Background: one of the two front motor pods of a toy quadcopter needs a lid that is also its landing leg. 200,000 a year.

Datum: rotor axis and pod rim; x outward along the arm, z toward the ground.

- Pod: 20 mm across, 18 mm inside at the rim, with a nose that has a 1.4 mm screw hole at x 11. The neighbouring cover ends at x −6.2, its top at z 1.0.
- Bush for the 2 mm rotor shaft: 4 mm outside, 2.1 mm deep from z 0. The shaft ends at z 3.0.
- Removable guard: a 1.5 mm collar lying at z 1.0. Its opening is a rounded triangle with corners at (−1.3, ±8.2), (6, ±6.9) and (11.6, ±2.2) plus 0.15 mm, with windows of 3.1 × 3.5 mm at (−2, ±4.9) and round holes of 6.2 mm on the axis and 4.1 mm at x 11. It must hold in flight and pull off by hand.
- Floor: z 30.1.
- Landing knock: 5 N.

Lid, bearing seat, guard catch and leg are one ABS moulding, so the arm needs one screw here. A tongue slips under the neighbouring cover, and the nose screw closes the other end.

The bush presses into a 3.96 mm seat inside a round stud, which also passes through the collar's hole. A raised triangle fills the collar's opening and stops it turning. Two hooks with 0.45 mm barbs, and two 0.3 mm barbs on the nose, hold the collar down. The hooks' undersides slope at about 45°, so a pull releases it. Windows in the flange under the barbs let a plain two-plate mould form them.

The leg stands 27 mm above the lid and tapers toward its tip, which lies off the arm's centreline toward +y. It is cored from both ends, with 1.3 mm left solid between the cores. The cores alone don't avoid a thick lump of plastic: the long one has to pass beside the stud, so the wall on that side would be solid and up to 4 mm thick, against about 1 mm on the other sides, and would cool slowly and show sink marks. That side is therefore cut back from outside, from the tip down to the lid but not into the stud, which leaves 1.2 mm beside the long core. The cut opens the tip's core on that side. This core is 7 mm deep, because 5 mm would leave 3.3 mm solid between the cores. Its walls thicken from 0.9 mm at the tip to about 2 mm at its floor, since the leg widens there and the core can't.

CAD program (CadQuery, mm):

```python
"""Leg cap B. Here z starts at the arm's top face, so the pod rim, z 0 in the brief, is at z 9.2."""

import math
import cadquery as cq

WALL, DRAFT = 1.0, 1.0
SCREW_HOLE = 1.6
WELL_D = 3.0
FRONT_ARM_Z = 7.2
STAND_Z = 46.5  # the floor, from the quadcopter's top; FRONT_ARM_Z is the arm's top face, from there too
ARM_RIM = 9.2
POD_R = 10
POD_TIP = 11
COVER_END = -6.2
COVER_INSET = 0.3
COVER_TOP = ARM_RIM + WALL
BUSH_D = 4
BUSH_L = 2.1
BUSH_SEAT = BUSH_D - 0.04
CAP_TOP, STUD_D, STUD_TOP, STUD_DIMPLE, TIP_SEAT, TIP_D = 12.2, 5.9, 15, 1, 11.1, 3.8
CAP_PLAN = [(-1.3, 8.2, 1.8), (6, 6.9, 9), (11.6, 2.2, 1.5)]
HOOK_Y, HOOK_W, HOOK_X, HOOK_TOP, BARB = 4.9, 3.2, (-3.4, -0.6), 13.9, 0.45
NOSE_BARB, NOSE_BARB_W, NOSE_BARB_OUT = (9, 4.38, 50), 2, 0.3  # where the cap holds the collar's tip, and which way it faces
LEG_END, LEG_CORE_END = STAND_Z - FRONT_ARM_Z, 31
CAP_ROOM = [(0.4, 6.6, 1), (5.6, 5.8, 6), (8.6, 3, 1)]
LEG_FOOT = [(-0.9, 2.6, 0.8), (2.2, -6.3, 0.8), (8.1, -4.3, 1.6), (9, 1.6, 3.5), (3.5, 6.2, 2.6)]
LEG_TIP = [(0.3, 0.2, 0.6), (2.2, -5.3, 0.5), (4.9, -4.9, 1.4), (5.8, -1, 3), (3, 2.3, 2.2)]
LEG_CORE = [[(3.6, -4.6, 0.5), (7.2, -3.5, 1), (7.9, 1.2, 1.5), (3.6, 4.4, 0.5)], [(3.9, -4.2, 0.3), (5.1, -3.8, 0.4), (5.5, -0.4, 0.5), (3.9, 1.4, 0.3)]]
LEG_BACK = 2.85  # x at the tip of the leg's side toward the stud, cut back to leave 1.2 beside the long core
LEG_TIP_CORE, LEG_TIP_DEPTH = [(-1, -5.8, 0), *LEG_TIP[2:], (-1, -0.8, 0)], 7  # open on the side that is cut back
COLLAR_T, COLLAR_PLAY = 1.5, 0.15
DIMPLE_DEPTH = 0.15


def tan(degrees):
    return math.tan(math.radians(degrees))


def polar(r, angle):
    return r * math.cos(math.radians(angle)), r * math.sin(math.radians(angle))


def flanks(half):
    """A half outline and its mirror image in y."""
    return [*half, *((x, -y, r) for x, y, r in reversed(half))]


def oblong(x0, x1, y0, y1, r=0):
    return [(x0, y0, r), (x1, y0, r), (x1, y1, r), (x0, y1, r)]


def outline(corners, z=0, inset=0):
    """A wire through corners (x, y, radius) at height z, drawn in by inset."""
    points = [cq.Vector(x, y, z) for x, y, _ in corners]
    way = math.copysign(1, sum(a.cross(b).z for a, b in zip(points, points[1:] + points[:1])))
    bends = []
    for k, here in enumerate(points):
        a = (here - points[k - 1]).normalized()
        b = (points[(k + 1) % len(points)] - here).normalized()
        turn, r = math.atan2(a.cross(b).z, a.dot(b)), corners[k][2]
        here = here + cq.Vector(-a.y - b.y, a.x + b.x, 0) * (way * inset / (1 + a.dot(b)))
        if r:
            r = max(r - inset * way * math.copysign(1, turn), 0.15)
            reach = r * math.tan(abs(turn) / 2)
            middle = here + (b - a).normalized() * (r / math.cos(turn / 2) - r)
            bends.append((here - a * reach, middle, here + b * reach))
        else:
            bends.append((here,))
    edges = []
    for bend, following in zip(bends, bends[1:] + bends[:1]):
        if len(bend) == 3:
            edges.append(cq.Edge.makeThreePointArc(*bend))
        edges.append(cq.Edge.makeLine(bend[-1], following[0]))
    return cq.Wire.assembleEdges(edges)


def ruled_loft(*wires):
    return cq.Workplane(obj=cq.Solid.makeLoft(list(wires), True))


def pad(corners, z0, z1, inset=0, draft=DRAFT):
    """An outline at z0, raised or sunk to z1 with draft."""
    base = outline(corners, z0, inset)
    if draft:
        return ruled_loft(base, outline(corners, z1, inset + abs(z1 - z0) * tan(draft)))
    return cq.Workplane(obj=cq.Solid.extrudeLinear(base, [], cq.Vector(0, 0, z1 - z0)))


def post(d, root, end, draft=0, at=(0, 0)):
    """A round boss or cored hole: d at its end, wider by the draft toward its root."""
    if not draft:
        return cq.Workplane(origin=(*at, min(root, end))).circle(d / 2).extrude(abs(end - root))
    radii = (d / 2 + abs(end - root) * tan(draft), d / 2)[::1 if end > root else -1]
    return cq.Workplane(obj=cq.Solid.makeCone(*radii, abs(end - root), cq.Vector(*at, min(root, end)), cq.Vector(0, 0, 1)))


POD_NOSE = flanks([(5.5, 7.6, 0), (POD_TIP + 2.1, 1.7, 1.6)])
HOOK_Z = COVER_TOP + COLLAR_T + BARB - COLLAR_PLAY
NOSE_BARB_Z = HOOK_Z - BARB + NOSE_BARB_OUT


def nose_barb(profile, way):
    """A profile (outward, z) on one flank of the cap's nose."""
    x, y, facing = NOSE_BARB
    return (
        cq.Workplane("XZ")
        .workplane(offset=-NOSE_BARB_W / 2)
        .polyline(profile)
        .close()
        .extrude(NOSE_BARB_W)
        .rotate((0, 0, 0), (0, 0, 1), way * facing)
        .translate((x, way * y, 0))
    )


def pod_cap():
    """The pod's lid: a rounded triangle on a flange, the stud of the lower bush, and the guard's hooks."""
    cap = (
        post(2 * (POD_R - COVER_INSET), ARM_RIM, COVER_TOP)
        .union(pad(POD_NOSE, ARM_RIM, COVER_TOP, COVER_INSET, 0))
        .cut(pad(oblong(-12, COVER_END + 0.1, -12, 12), ARM_RIM - 1, COVER_TOP + 1, draft=0))
        .union(pad(flanks(CAP_PLAN), COVER_TOP, CAP_TOP))
        .cut(pad(flanks(CAP_ROOM), ARM_RIM, CAP_TOP - WALL, draft=0))
    )

    # leg
    cap = (
        cap.union(ruled_loft(outline(LEG_FOOT, CAP_TOP - 0.5), outline(LEG_TIP, LEG_END)))
        .cut(pad(oblong(-3, LEG_BACK, -8, 8), LEG_END, CAP_TOP))  # comes before the stud, so that it spares it
        .cut(ruled_loft(outline(LEG_CORE[0], CAP_TOP - WALL - 0.01), outline(LEG_CORE[1], LEG_CORE_END)))
        .cut(pad(LEG_TIP_CORE, LEG_END, LEG_END - LEG_TIP_DEPTH, 0.9, 1))
    )

    # stud
    stud = (
        cq.Workplane("XZ")
        .polyline([(0, ARM_RIM), (STUD_D / 2 - 0.03, ARM_RIM), (STUD_D / 2, CAP_TOP - WALL), (STUD_D / 2 - 0.06, STUD_TOP), (0, STUD_TOP)])
        .close()
        .revolve(360, (0, 0, 0), (0, 1, 0))
        .faces(">Z")
        .edges()
        .fillet(0.5)
    )
    cap = (
        cap.union(stud)
        .cut(post(STUD_DIMPLE, STUD_TOP, STUD_TOP - DIMPLE_DEPTH, 60))
        .cut(post(BUSH_SEAT, ARM_RIM - 1, ARM_RIM + BUSH_L + 0.2))
        .cut(post(BUSH_D - 0.6, ARM_RIM, STUD_TOP - 1.1, 2))
        .cut(post(BUSH_SEAT, ARM_RIM, ARM_RIM + 0.3, 30))
    )

    # hooks, with windows under their barbs
    barb = [(HOOK_X[0] + 0.1, HOOK_Z - BARB - 0.1), (HOOK_X[0] - BARB, HOOK_Z), (HOOK_X[0] - BARB, HOOK_Z + 0.4), (HOOK_X[0] + 0.1, HOOK_TOP)]
    for y in (-HOOK_Y, HOOK_Y):
        hook = oblong(*HOOK_X, y - HOOK_W / 2, y + HOOK_W / 2, 0.3)
        window = oblong(HOOK_X[0] - 1, HOOK_X[0], y - HOOK_W / 2 + 0.3, y + HOOK_W / 2 - 0.3)
        cap = (
            cap.union(pad(hook, COVER_TOP - 0.1, HOOK_TOP, draft=0.6))
            .union(cq.Workplane("XZ", origin=(0, y + HOOK_W / 2 - 0.3, 0)).polyline(barb).close().extrude(HOOK_W - 0.6))
            .cut(pad(window, ARM_RIM - 0.1, COVER_TOP + 0.1, draft=0))
        )

    # nose barbs, with windows too
    window = [(0, ARM_RIM - 0.1), (1, ARM_RIM - 0.1), (1, COVER_TOP + 0.1), (0, COVER_TOP + 0.1)]
    barb = [(-0.9, HOOK_Z - BARB), (0, HOOK_Z - BARB), (NOSE_BARB_OUT, NOSE_BARB_Z), (0, CAP_TOP + 0.5), (-0.9, CAP_TOP + 0.5)]
    for way in (1, -1):
        cap = cap.cut(nose_barb(window, way)).union(nose_barb(barb, way))

    # screw at the tip
    tip = (POD_TIP, 0)
    cap = (
        cap.union(post(TIP_D, ARM_RIM, TIP_SEAT, at=tip))
        .cut(post(WELL_D, TIP_SEAT, CAP_TOP + 1, at=tip))
        .cut(post(SCREW_HOLE, ARM_RIM - 1, CAP_TOP, at=tip))
    )

    cap = cap.union(pad(oblong(COVER_END - 2, COVER_END + 1.4, -2.2, 2.2), ARM_RIM - 1, ARM_RIM, draft=0))  # tongue under the cover
    for angle in (-100, 100):
        cap = cap.union(post(1.2, ARM_RIM + 0.1, ARM_RIM - 1.2, at=polar(POD_R - WALL - 0.7, angle)))  # locating pegs
    return cap


result = pod_cap().mirror("XZ")
```
